This is the electrics shelf in a service robot's base. Datum: the robot's vertical axis, x to its left, y to its back, in mm.

M8 pillars clamp it from both sides at (±102, ±102). On top, held by M4 screws from above, sit:
- two motor drivers, bases 60 x 100, screws at (±162, ±44)
- a converter, base 78 x 74 centred on (0, −165), screws at (±33, −165)
- a resistor, (±31, 55)
- a rail, (±55, 135)
- the battery socket, (76.5, 151.5) and (95.5, 151.5), front face at y = 174

A circuit board stands 9 mm above the shelf's top on M3 at (±60, 15) and (±60, −65). Cable bundles of 22 mm pass at (±78, −86).

Nobody can reach the underside later. Screws below, at (±55, 197.5), need a straight driver from above. The skirt comes down over it and leaves a 225 mm radius. The units weigh 1.4 kg. Keep it light; 100 a year.

The pillars pass their load straight through, so the shelf itself carries only 1.4 kg. A flat 3 mm plate of 5052 aluminium does that at about 1.1 kg, where steel of the same thickness would weigh 3.1 kg. It is laser cut.

The converter's outer corner sets the size. It lies √(39² + 202²) = 206 mm from the axis, so the disc has a 210 mm radius. At the back it is cut straight at y = 178. That still carries the battery socket, whose face is at 174, and leaves 19.5 mm to the line of the screws below for a driver.

Because the underside is out of reach, every thread must stay in the plate. Twelve 5.4 mm holes take M4 clinch nuts, and four 4.2 mm holes take pressed M3 standoffs for the board, 12 mm long from the plate's underside. These holes are drilled to size. The pillars get 9 mm holes, and two 28 mm holes hold grommets with a 22 mm bore for the cables.

CAD program (FreeCAD, mm):

```python
"""Middle deck."""

import math

import FreeCAD as App
import Part
from FreeCAD import Vector

SIDES = (1, -1)
CORNERS = [(1, 1), (-1, 1), (-1, -1), (1, -1)]
CLEAR = {3: 3.4, 4: 4.5, 5: 5.5, 6: 6.6, 8: 9}  # clearance holes
CHASSIS_Z = 100
CHASSIS_T = 8
CHASSIS_TOP = CHASSIS_Z + CHASSIS_T
PILLAR_AT = 102
PILLAR_H = 185
DECK_T = 3
MIDDLE_R = 210
MIDDLE_BACK = 178
MIDDLE_Z = CHASSIS_TOP + PILLAR_H
MIDDLE_TOP = MIDDLE_Z + DECK_T
PILLARS = [(sx * PILLAR_AT, sy * PILLAR_AT) for sx, sy in CORNERS]
GROMMET_HOLE = 28
MIDDLE_WAYS = [(s * 78, -86) for s in SIDES]
MAIN_Y = -25
MAIN_HOLES = (120, 80)
DRIVER = (76, 60, 28)
CONVERTER = (54, 74, 32)
RESISTOR = (50, 30, 16)
UNIT_EAR = 12
RAIL_Y = 135
RAIL_HOLES = 110
PACK_SOCKET = (35, 45, 16)
PACK_HOLES = 19
PACK_AT = (86, 174)


def drilled_plate(outline, thickness, holes):
    """A flat piece on z = 0; holes: pairs of a diameter and its places."""
    plate = outline.extrude(Vector(0, 0, thickness))
    drills = [Part.makeCylinder(d / 2, thickness + 2, Vector(x, y, -1)) for d, places in holes for x, y in places]
    return plate.cut(drills)


def grid(size, centre=(0, 0)):
    return [(centre[0] + sx * size[0] / 2, centre[1] + sy * size[1] / 2) for sx, sy in CORNERS]


DRIVERS = [App.Placement(Vector(s * 162, 0, MIDDLE_TOP), App.Rotation(Vector(0, 0, 1), 90 * s)) for s in SIDES]
CONVERTER_PLACE = App.Placement(Vector(0, -165, MIDDLE_TOP), App.Rotation())
RESISTOR_PLACE = App.Placement(Vector(0, 55, MIDDLE_TOP), App.Rotation())
PACK_SCREWS = [(s * PACK_HOLES / 2, -PACK_SOCKET[1] / 2) for s in SIDES]
RAIL_SCREWS = [(s * RAIL_HOLES / 2, RAIL_Y) for s in SIDES]
MAIN_SCREWS = grid(MAIN_HOLES, (0, MAIN_Y))
CLINCH_HOLE = 5.4
STANDOFF_HOLE = 4.2


def ear_holes(place, size):
    points = [place.multVec(Vector(s * (size[0] + UNIT_EAR) / 2, 0, 0)) for s in SIDES]
    return [(p.x, p.y) for p in points]


MIDDLE_UNIT_SCREWS = [*ear_holes(DRIVERS[0], DRIVER), *ear_holes(DRIVERS[1], DRIVER), *ear_holes(CONVERTER_PLACE, CONVERTER), *ear_holes(RESISTOR_PLACE, RESISTOR),
                      *((PACK_AT[0] + x, PACK_AT[1] + y) for x, y in PACK_SCREWS)]

half_back = math.sqrt(MIDDLE_R**2 - MIDDLE_BACK**2)
left, right = Vector(-half_back, MIDDLE_BACK, 0), Vector(half_back, MIDDLE_BACK, 0)
rim = Part.Arc(left, Vector(0, -MIDDLE_R, 0), right).toShape()
back = Part.LineSegment(right, left).toShape()  # a screwdriver comes straight down to the screws below
outline = Part.Face(Part.Wire([rim, back]))

result = drilled_plate(outline, DECK_T, [(CLEAR[8], PILLARS), (CLINCH_HOLE, MIDDLE_UNIT_SCREWS + RAIL_SCREWS), (STANDOFF_HOLE, MAIN_SCREWS), (GROMMET_HOLE, MIDDLE_WAYS)])
Part.show(result)
```
